- What it does: sits inside the end of a carbon tube and holds two nuts for the screws that pin the tube into an end block.
- Tube: 12 mm outside, 10 mm bore. Datum: its end face, on the axis.
- Cross holes through both walls, vertical: 3.2 mm at 7 mm and 3.05 mm at 14.5 mm from the end.
- Screws: M3, from below, 200 N of pull each. The ISO 4032 nuts (5.5 mm across flats, 2.4 mm high) bear with their lower faces on the tube's axis and must not turn.
- The tube leaves its block 25 mm from the end at the nose and 21 mm at the tail. Its thin wall needs backing there.
- It stays in for good, in dry air up to 35 °C.
- Two tube ends a craft, 50 plugs a year.

The nuts have to pull on the tube from inside, without squeezing it, so the plug is a glued-in rod with two pockets. It is PLA, printed solid and on end so that it comes out round.

- Diameter 9.8 mm leaves 0.1 mm all round for epoxy.
- At 37 mm long it backs the wall, except along the top, for 12 mm beyond the nose block and 16 mm beyond the tail block.
- The top is cut flat 2.5 mm above the axis. That opens the pockets for loading, and keys the plug in a gluing jig so that its holes line up with the tube's.
- Hexagonal pockets, 5.8 mm across flats, have their floors on the axis. A nut's chamfered face may be only 4.6 mm across, which leaves 7.5 mm² round the screw hole, so each nut presses there with up to 200 N / 7.5 mm² = 27 MPa. That is about half of what PLA bears before it yields. The floor holds, but it creeps and the pull slackens with time; the screws, set with thread lock, pin the tube all the same. Once inside, the tube wall keeps the nuts from climbing out.
- Screw holes are 3.4 mm, so the tube and not the plug locates the screws.

The part in build123d (millimetres):

```python
"""Spine plug. Glued in flush with the tube's end, which is its origin. Its flat keys it in the gluing jig, in line with the cross holes"""

from build123d import *

TUBE_D = 12
TUBE_BORE = 10
BORE_LEAD_IN = 0.5
FRONT_ARM_W = 25
LOCK_HOLE = 3.4
NUT = (5.5, 2.4)  # ISO 4032 M3: across flats, high
NUT_PLAY = 0.3
CROSS_STATIONS = (7, 14.5)  # from either end of the spine
PLUG_D = TUBE_BORE - 0.2  # room for epoxy
PLUG_L = FRONT_ARM_W + TUBE_D  # backs the tube's wall where it leaves a mount
PLUG_FLAT = 2.5  # over the spine's axis
PLUG_NUTS = [Pos(0, y, 0) for y in CROSS_STATIONS]


def rims(part, diameter, *stations):
    """The round edges of that diameter at these places along the spine."""
    return [e for e in part.edges().filter_by(GeomType.CIRCLE)
            if abs(e.radius - diameter / 2) < 0.01 and any(abs(e.arc_center.Y - y) < 0.01 for y in stations)]


with BuildPart() as plug:
    with BuildSketch(Plane.XZ):
        Circle(PLUG_D / 2)
    extrude(amount=PLUG_L, dir=(0, 1, 0))
    chamfer(rims(plug, PLUG_D, PLUG_L), BORE_LEAD_IN)
    split(bisect_by=Plane.XY.offset(PLUG_FLAT), keep=Keep.BOTTOM)
    # The nuts are pulled down onto the floors of their pockets, and the tube keeps them in
    with Locations(*PLUG_NUTS):
        Hole(LOCK_HOLE / 2, PLUG_D)
    with BuildSketch(*PLUG_NUTS):
        RegularPolygon((NUT[0] + NUT_PLAY) / 2, 6, major_radius=False)
    extrude(amount=PLUG_FLAT, mode=Mode.SUBTRACT)

result = plug.part
```
